Last wheel of a three-stage gear train; it turns an actuator's screw. It passes 1.1 N m, and 3.6 N m when the drive jams, at up to 207 rpm in grease.

It slides onto the screw against a shoulder, which is the datum. The seat is 6.4 mm across with a flat 2.5 mm from the axis, and an E-clip groove starts at 9.75 mm.

The driving pinion has 12 teeth of module 0.7, 20°, with a profile shift of +0.4, on an axis 17.5 mm away. It spans 3.7 to 9.8 mm from the datum and can float 0.5 mm further out. On the same axis a larger wheel, 22.9 mm across, turns between 0.5 and 4.2 mm, float included.

We build 30,000 a year.

The centre distance sets the teeth: 2 x 17.5 / 0.7 - 12 = 38, with a shift of -0.4 to match the pinion. The toothed rim is 5 mm wide and starts at 4.5 mm, clear of the larger wheel and inside the pinion's length wherever that floats.

Below the rim a hub reaches back to the shoulder. At 10 mm across it passes the neighbouring wheel with 1 mm to spare. It lengthens the grip on the flat from 5 to 9.5 mm, which matters: in a jam the flat's edge, 2 mm off centre, takes about 1.8 kN.

Pressed and sintered steel suits the shape. The core rod forms the D-shaped bore, so the drive costs no machining, and the gear is hardened afterwards. The bore is 6.5 mm and its flat lies at 2.6 mm, so it slides on by hand; the E-clip keeps it there.

The model, in build123d:

```python
"""Output gear.

Z = 0 is the rim's face on the hub's side; the shoulder, the brief's datum, lies at Z = -4.5, and the E-clip on the +Z side.
Names ending in _AT count along the screw from a point 3.5 mm before the shoulder.
"""

import math
from functools import cache
from build123d import *

def polar(radius, angle, centre=(0, 0)):
    return (centre[0] + radius * math.cos(math.radians(angle)), centre[1] + radius * math.sin(math.radians(angle)))


GEAR_SEAT_D, GEAR_SEAT_AT, GEAR_FLAT, GEAR_SEAT_PLAY = 6.5, 3.5, 2.5, 0.1
STAGES = [(0.5, 13, 39, 0.4), (0.6, 13, 37, 0.4), (0.7, 12, 38, 0.4)]
PRESSURE_ANGLE = 20
BACKLASH = 0.1
DEDENDUM, LAST_PINION_DEDENDUM = 1.25, 1.4  # in modules; the deeper root (ISO 53 profile D) clears the tips of the output gear, which runs off centre on its flat
SHIM_T = 0.5
LAYER_GAP = 0.8
FIRST_WHEEL_W = 2.7
SECOND_WHEEL_W = 3.2
FIRST_AT = SHIM_T
SECOND_AT = FIRST_AT + FIRST_WHEEL_W + LAYER_GAP
OUTPUT_AT = SECOND_AT + SECOND_WHEEL_W + LAYER_GAP
OUTPUT_W, OUTPUT_HUB_D = 5, 10


def laid(sketch, z, way=1):
    """The sketch's face at station z, looking along +Z or -Z."""
    face = sketch.faces()[0].moved(Location((0, 0, z)))
    return face if face.normal_at().Z * way > 0 else -face


def turned(*points):
    """A half section through (radius, z), to revolve about Z."""
    with BuildSketch(Plane.XZ) as section:
        with BuildLine():
            Polyline(*points, close=True)
        make_face()
    return section.sketch


@cache
def gear_outline(stage, wheel):
    """Involute teeth with round roots, one tooth on +X."""
    module, pinion_teeth, wheel_teeth, shift = STAGES[stage]
    teeth, shift = (wheel_teeth, -shift) if wheel else (pinion_teeth, shift)
    dedendum = LAST_PINION_DEDENDUM if stage == len(STAGES) - 1 and not wheel else DEDENDUM
    alpha, pitch_r = math.radians(PRESSURE_ANGLE), module * teeth / 2
    base_r, tip_r, root_r = pitch_r * math.cos(alpha), pitch_r + module * (1 + shift), pitch_r - module * (dedendum - shift)
    half_tooth = (module * (math.pi / 2 + 2 * shift * math.tan(alpha)) - BACKLASH / 2) / (2 * pitch_r) + math.tan(alpha) - alpha
    rolls = [math.sqrt((tip_r / base_r) ** 2 - 1) * k for k in (0, 0.45, 0.75, 1)]
    flank = [(base_r * math.hypot(1, t), math.degrees(half_tooth - t + math.atan(t))) for t in rolls]
    step = 360 / teeth
    with BuildSketch() as outline:
        with BuildLine():
            for centre in (k * step for k in range(teeth)):
                rising, falling = ([polar(r, centre + side * a) for r, a in flank] for side in (-1, 1))
                Spline(*rising)
                ThreePointArc(rising[-1], polar(tip_r, centre), falling[-1])
                Spline(*falling)
                ThreePointArc(falling[0], polar(root_r, centre + step / 2), polar(base_r, centre + step - flank[0][1]))
        make_face()
    return outline.sketch


def d_section(d, flat):
    """A round section with a flat on +X, so far from its axis."""
    with BuildSketch() as section:
        Circle(d / 2)
        with Locations((flat, 0)):
            Rectangle(d, d, align=(Align.MIN, Align.CENTER), mode=Mode.SUBTRACT)
    return section.sketch


def d_bore():
    return d_section(GEAR_SEAT_D, GEAR_FLAT + GEAR_SEAT_PLAY)


def output_hub(end=GEAR_SEAT_AT - OUTPUT_AT):
    r = OUTPUT_HUB_D / 2
    with BuildPart() as hub:
        revolve(turned((0, 1), (r + 1, 1), (r + 1, 0), (r, 0), (r, end), (0, end)))
        fillet(hub.edges().filter_by(GeomType.CIRCLE).group_by(Axis.Z)[1].sort_by(SortBy.RADIUS)[0], 0.6)
    return hub.part


with BuildPart() as gear:
    extrude(laid(gear_outline(2, True), 0), OUTPUT_W)
    add(output_hub())
    extrude(d_bore(), 2 * OUTPUT_W, both=True, mode=Mode.SUBTRACT)

result = gear.part
```
